On the rotor of a 10 kV switch under oil, this spacer keeps the first pair of live blades from sliding along their shaft towards an earthed steel hub. The shaft is 20 square with corners rounded to 3; measured from the hub's end face, the blade's face is at 27 and must keep about 0.5 of float, and the head of a pin on the blade comes within 19 of the shaft's axis. The push along the shaft is light, the sleeve turns with the rotor, the voltage across it is 5.8 kV in service with 75 kV impulses, and 200 are made a year.

The spacer bridges the 27 between live blade and earthed hub, so it has to insulate along its whole length. Filament-wound glass-epoxy tube does that in hot oil, and only needs sawing.

Over its rounded corners the shaft measures 25.8. A round bore of 26 slides over it and is centred by the corners, so no square hole is needed. The outside is 32: that gives a wall of 3 and passes the pin's head, at a radius of 19, with 3 to spare.

The length is 26.5. The missing 0.5 is the float that lets the blades settle on their fixed contacts instead of being pushed against them by the spacer.

The part in CadQuery (millimetres):

```python
"""Front sleeve."""

import cadquery as cq

SWITCH_FORK = (-108, -83)
DECK_PITCH = 80
BLADE_T = 5
SLEEVE_D = 32
SLEEVE_FLOAT = 0.5
BAR_BORE = 26
DECK_Z = [-140 - k * DECK_PITCH for k in range(4)]  # only the first is used: the blade's face away from the hub

outside = SLEEVE_D
bore = BAR_BORE
length = SWITCH_FORK[0] - DECK_Z[0] - BLADE_T - SLEEVE_FLOAT

result = cq.Workplane("XY").circle(outside / 2).circle(bore / 2).extrude(length)
```
